- Job: couples the two flap doors under a weighing bucket, so that one motor opens both.
- The doors turn on parallel shafts 116 mm apart. Each shaft has a crank with a 6 mm steel pin at 20 mm radius. Datum: the left shaft's axis, x to the right, z up.
- Pins with the doors shut: (-12.2, 15.9) and (103.8, -15.9). With both doors open by 75°: (12.2, 15.9) and (128.2, -15.9).
- The pins stand 4 mm out of the crank faces. A fixed block lies 4.3 mm in front of those faces. Both shafts, 10 mm in diameter, run on through this gap into the block.
- The motor drives the left shaft with up to 6 N m, and the right door may jam.
- Dry machine bay behind a freezer; nobody will grease it.
- 200 a year.

The pin positions give the same distance at both ends of travel: √(116² + 31.7²) = 120.3 mm. That is the hole spacing.

With the doors shut, the line between the pins passes only 12.1 mm from the driven shaft, so a jam at 6 N m puts about 500 N into the link. I choose a flat bar 13 mm wide and 3 mm thick with round ends. It may not be much wider: its edge passes the left shaft with 12.1 - 6.5 - 5 = 0.6 mm to spare when the doors are shut, and the right shaft with as much when they are open. Beside a hole, 6.8 x 3 mm remain, which gives 24 MPa. In compression it buckles at about 2 kN.

Three millimetres also suits the 4.3 mm gap. The block keeps the link on its pins, so it needs no clips.

The material is brass, because it runs dry on steel pins where stainless would gall. The 6.2 mm holes leave 0.2 mm of play. The outline and both holes are laser cut in one go, and nothing is bent.

The part in CadQuery (millimetres):

```python
"""Gate link. Origin: centre of the left pin's hole, on the face toward the cranks; x runs along the bar to the right pin, z through its thickness toward the block."""

import math
import cadquery as cq

STOUT = 3
SCALE = dict(shaft_x=58, crank=20, swing=75)
CRANK_RISE = SCALE["crank"] * math.cos(math.radians(SCALE["swing"] / 2))
LINK_LENGTH = 2 * math.hypot(SCALE["shaft_x"], CRANK_RISE)

link = (
    cq.Workplane("XY")
    .pushPoints([(LINK_LENGTH / 2, 0)])
    .slot2D(LINK_LENGTH + 13, 13)
    .pushPoints([(0, 0), (LINK_LENGTH, 0)])
    .circle(3.1)
    .extrude(STOUT)
)

result = link
```
